Please design the large gear that turns the input of a hollow elbow reducer. A motor pinion of module 2, 22 teeth and 18 mm width drives it at fixed centres of 102 mm.

Take the reducer's mounting face as datum, with distances counted away from the reducer. Its input sleeve ends at 15 mm in a flat face 96 mm across, with six M6 threads, 14 mm deep, on an 81 mm circle. A spigot of 63.94 mm stands 5 mm further out. A fixed cable tube of 56 mm passes through the middle.

The housing's floor lies at 36 mm, and its round wall is 172 mm across. Nothing may touch either.

Peak torque on this gear is 79 N m, reversing, at up to 1,070 rpm in grease. We build 20 a year.

Centres of 102 mm with module 2 and a 22-tooth pinion leave 80 teeth for the wheel. The peak tooth force is 79 / 0.08, or 990 N. Over an 18 mm face that is about 65 MPa at the root, comfortable for 16MnCr5. The flanks ask for more: against the 44 mm pinion they bear 190 x 2.5 x √(990 / (18 x 44) x 102 / 80), or about 600 MPa, where soft 16MnCr5 endures only about 400. So the blank is turned, hobbed and drilled, then case-hardened to about 60 HRC, and its bore and teeth are ground to size.

Space along the axis is the tight point: 21 mm from the sleeve to the floor. The gear takes 18 mm and leaves 3 mm, so no screw head may stand out. I sink a 100 mm recess 8 mm into the outer face. The six M6 heads, 6 mm high, lie inside it and clamp a 10 mm web.

A 64 mm bore centres the gear on the spigot and leaves the cable tube free. The tips, at just under 164 mm, clear the wall by 4 mm. Each tooth is thinned by 0.08 mm, because nothing adjusts these centres.

CAD program (CadQuery, mm):

```python
"""J3 centre gear. z = 0 is the face on the sleeve's end, 15 mm from the reducer's mounting face; z points away from the reducer."""

import math
import cadquery as cq

LEAD = 0.5  # lead-in chamfer
BACKLASH = 0.04  # in modules, off each tooth of the spur gears on fixed centres
CLEAR = {3: 3.4, 4: 4.5, 5: 5.5, 6: 6.6, 8: 9, 10: 11, 12: 13.5, 16: 17.5, 20: 22}
in_d, bore = 96, 60
module, wheel, width = 2, 80, 18


def polar(r, angle):
    return (r * math.cos(math.radians(angle)), r * math.sin(math.radians(angle)))


def flank(module, count, backlash):
    """One side of an involute tooth as (radius, half angle), from the root to the tip."""
    pitch = module * count / 2
    base, root, tip = pitch * math.cos(math.radians(20)), pitch - 1.25 * module, pitch + module
    roll = lambda r: math.tan(math.acos(base / r)) - math.acos(base / r)
    half = lambda r: math.degrees((math.pi * module / 2 - backlash) / (2 * pitch) + roll(pitch) - roll(r))
    return [(r, half(r)) for r in (root + (tip - root) * k for k in (0, 0.05, 0.2, 0.45, 0.75, 1))]


def teeth(module, count, width):
    """The gaps of a spur gear about z; a tooth points along +x."""
    side = flank(module, count, round(BACKLASH * module, 2))
    step = 360 / count
    tip = side[-1]
    gap = (
        cq.Workplane("XY")
        .spline([polar(r, h) for r, h in side])
        .lineTo(*polar(tip[0] + module, step / 2))
        .lineTo(*polar(tip[0], step - tip[1]))
        .spline([polar(r, step - h) for r, h in reversed(side)])
        .close()
        .extrude(width)
        .val()
    )
    return cq.Workplane("XY").polarArray(0, 0, 360, count).eachpoint(lambda loc: gap.moved(loc))


def tip_d(module, count):
    return module * (count + 2) - 0.04


outer_r = tip_d(module, wheel) / 2
bore_r = (bore + 4) / 2
recess_r = (in_d + 4) / 2
floor = width - 8

body = (
    cq.Workplane("XZ")
    .polyline(
        [
            (outer_r - LEAD, 0),
            (outer_r, LEAD),
            (outer_r, width - LEAD),
            (outer_r - LEAD, width),
            (recess_r + LEAD, width),
            (recess_r, width - LEAD),
            (recess_r, floor),
            (bore_r + LEAD, floor),
            (bore_r, floor - LEAD),
            (bore_r, LEAD),
            (bore_r + LEAD, 0),
        ]
    )
    .close()
    .revolve(360, (0, 0), (0, 1))
)

holes = (
    cq.Workplane("XY")
    .polarArray((in_d - 15) / 2, 30, 360, 6)
    .circle(CLEAR[6] / 2)
    .extrude(floor)
)

result = body.cut(holes).cut(teeth(module, wheel, width))
```
